- Hangs a hub-motor wheel under the chassis plate of a mobile robot.
- Datum: the wheel's axle, 85 mm above the floor.
- Above: the chassis underside, 25 mm over the axle. In a line along the direction of travel it has M8 clearance holes at ±22 and ±46 mm and 6 mm reamed holes at ±34 mm.
- Beside: the motor's flat face, 46 mm across, 11 mm from that line. It has a 16 mm pilot, 12 long, and four M5 threads, 10 deep, on a 34 mm circle at 45°. The tyre, 46 wide, starts 11 mm further out.
- The motor's 6.5 mm cable leaves through the hollow pilot and must pass.
- Load: up to 800 N upward at the tyre's middle, when loaded arms reach forward and to one side, and 25 N m of drive torque.
- At least 40 mm of ground clearance; floor dust and damp.
- Yearly need: 200.

The tyre's middle is 45 mm outboard of the bolt line, so 800 N bends the joint to the chassis with 36 N m. A bracket folded from sheet would flex there and let the wheel lean. I mill a solid block from 6061 plate, 22 mm thick, then tumble and anodise it.

Its top is 112 mm long to take the chassis holes. About the block's outer edge, 11 mm from the bolts, the load has a lever of 34 mm. It pulls with 800 × 34 / 11 = 2.5 kN in all, little against four M8 at about 16 kN each. The threads are 14 mm deep.

Two reamed holes, 8 mm deep and 68 apart, take locating pins, so both wheels run parallel without adjustment.

Below the axle the block narrows to a flat 33 mm wide between two corners of 30 mm radius. Down there its edge stays at least 30 mm from the axle, which surrounds the motor's face and leaves 55 mm above the floor. The motor's pilot sits in a reamed 16 mm hole that runs right through, and the cable leaves there. Four M5 screws come from the inner side, where a key reaches them.

The model, in OpenSCAD:

```openscad
// Wheel bracket, drawn lying flat: the origin is on the axle at the middle of the thickness, y points up to the chassis, x along the travel and z along the axle.

$fn = 96;
eps = 0.5;

PITCH = 1.25;     // M8
TAP_DRILL = 6.8;  // M8
CLEARANCE = 5.5;  // M5

CHASSIS_Z = 110;
WHEEL_D = 170;
HUB_PILOT = 16;
HUB_SCREWS = [34, 4, 45];  // bolt circle, count, start angle
BRACKET_T = 22;
BRACKET_HALF = 56;
BRACKET_R = 30;
BRACKET_CORNER_R = 12;
BRACKET_BOLTS = [-46, -22, 22, 46];
BRACKET_DOWELS = [-34, 34];
BRACKET_TOP = CHASSIS_Z - WHEEL_D / 2;

// Points on an arc about c, from angle a to angle b.
function arc(c, r, a, b, steps = 24) =
    [for (k = [0:steps]) let (t = a + (b - a) * k / steps) c + r * [cos(t), sin(t)]];

// An outline from its right half.
function both_sides(points) =
    concat(points, [for (k = [len(points) - 1:-1:0]) [-points[k].x, points[k].y]]);

module wheel_bracket_outline() {
    slope = atan2(BRACKET_R, BRACKET_HALF - BRACKET_R);  // of the lower flanks
    polygon(both_sides(concat(
        arc([BRACKET_R - BRACKET_R * tan(slope / 2), 0], BRACKET_R, -90, slope - 90),
        arc([BRACKET_HALF - BRACKET_CORNER_R, BRACKET_CORNER_R * tan((90 - slope) / 2)],
            BRACKET_CORNER_R, slope - 90, 0),
        [[BRACKET_HALF, BRACKET_TOP]]
    )));
}

// Drills down from the top face at x.
module top_bore(x, d, depth) {
    translate([x, BRACKET_TOP + eps, 0])
        rotate([90, 0, 0])
            cylinder(d = d, h = depth + eps);
}

module wheel_bracket_holes() {
    cylinder(d = HUB_PILOT, h = BRACKET_T + 2 * eps, center = true);
    for (k = [0:HUB_SCREWS[1] - 1])
        rotate([0, 0, HUB_SCREWS[2] + 360 * k / HUB_SCREWS[1]])
            translate([HUB_SCREWS[0] / 2, 0, 0])
                cylinder(d = CLEARANCE, h = BRACKET_T + 2 * eps, center = true);

    // A blind thread's core hole goes three pitches further.
    for (x = BRACKET_BOLTS) {
        top_bore(x, 8, 14);
        top_bore(x, TAP_DRILL, 14 + 3 * PITCH);
    }
    for (x = BRACKET_DOWELS)
        top_bore(x, 6, 8);
}

difference() {
    linear_extrude(BRACKET_T, center = true)
        wheel_bracket_outline();
    wheel_bracket_holes();
}
```
